Please design the driving gear on the base motor of a small robot arm. It turns a 70-tooth wheel of module 1, 20° pressure angle and 10 mm face, at fixed centres of 63 mm. The wheel must turn at 0.8 of the motor's speed.

Measured from the motor's face, the shaft is 16 mm in diameter and 22 long. It has a 5 mm wide key, standing 2 mm out of the shaft, from 9 to 21 mm. The wheel's teeth lie at 12 to 22 mm. Below 12 mm there is a round opening of 65 mm or more, whose lowest 3 mm the motor's pilot fills.

Peak torque is 5.4 N m, top speed 4,800 rpm, with frequent reversals. The gears run in ISO VG 100 oil. Yearly need: 2,000.

Centres of 63 mm and a 70-tooth wheel leave 56 teeth, on a 56 mm pitch circle. The tooth force is small, 5.4 N m / 28 mm = 193 N, but the teeth pass at 14 m/s and reverse often. Wear decides, so the gear is 42CrMo4, turned, hobbed and induction-hardened, and its bore is ground afterwards to run true. Each tooth is 0.06 mm thinner than nominal, for backlash.

The teeth are 10 mm wide, like the wheel's. A hub 30 mm across and 8 long lies below them, toward the motor. It takes an M4 set screw, a quarter turn from the keyway, that keeps the gear from sliding, with 7 mm of metal for its thread and no tooth cut into. The key carries the torque: 5.4 N m / 8 mm = 675 N over 12 × 2 mm is 28 MPa. The bore has 0.5 mm chamfers to start it on the shaft.

CAD program (CadQuery, mm):

```python
"""Pinion. Its teeth begin at z = 0, which lies 12 mm from the motor's face; z points away from the motor."""

import math
import cadquery as cq

LEAD_IN = 0.5


def polar(r, angle):
    return r * math.cos(math.radians(angle)), r * math.sin(math.radians(angle))


MOTOR_750_SHAFT = 16
KEY_W = 5
KEY_H = 2
MODULE = 1
PINION_TEETH = 56
GEAR_W = 10
BACKLASH = 0.06
PINION_HUB = (30, 8)


def involute_outline(teeth):
    """A 20 degree spur gear with a tooth on +x."""
    pitch, pressure = MODULE * teeth / 2, math.radians(20)
    involute = lambda angle: math.tan(angle) - angle
    half = lambda r: math.degrees((math.pi * MODULE / 2 - BACKLASH) / (2 * pitch) + involute(pressure) - involute(math.acos(pitch * math.cos(pressure) / r)))
    radii = (pitch - 1.25 * MODULE, pitch, pitch + MODULE)
    gear = cq.Workplane("XY").moveTo(*polar(radii[0], -half(radii[0])))
    for k in range(teeth):
        rise, fall = ([polar(r, 360 * k / teeth + way * half(r)) for r in radii] for way in (-1, 1))
        gear = gear.threePointArc(rise[1], rise[2]).lineTo(*fall[2]).threePointArc(fall[1], fall[0])
        if k < teeth - 1:
            gear = gear.lineTo(*polar(radii[0], 360 * (k + 1) / teeth - half(radii[0])))
    return gear.close()


KEYWAY_TOP = MOTOR_750_SHAFT / 2 + KEY_H + 0.3
SET_SCREW_D = 4

hub = cq.Workplane("XY").circle(PINION_HUB[0] / 2).extrude(-PINION_HUB[1]).faces("<Z").edges().chamfer(0.5)

# The bore, with both ends broken
r = MOTOR_750_SHAFT / 2
bore = (
    cq.Workplane("XZ")
    .polyline([
        (0, -PINION_HUB[1]),
        (r + LEAD_IN, -PINION_HUB[1]),
        (r, LEAD_IN - PINION_HUB[1]),
        (r, GEAR_W - LEAD_IN),
        (r + LEAD_IN, GEAR_W),
        (0, GEAR_W),
    ])
    .close()
    .revolve(360, (0, 0), (0, 1))
)

keyway = cq.Workplane("XY").box(KEYWAY_TOP, KEY_W, 40, centered=(False, True, True))

# The set screw's hole runs from the bore out through the +Y side of the hub
set_screw = (
    cq.Workplane("XZ", origin=(0, 6, -PINION_HUB[1] / 2))
    .circle(SET_SCREW_D / 2)
    .extrude(-PINION_HUB[0] / 2)
)

result = (
    involute_outline(PINION_TEETH)
    .extrude(GEAR_W)
    .union(hub)
    .cut(bore)
    .cut(keyway)
    .cut(set_screw)
)
```
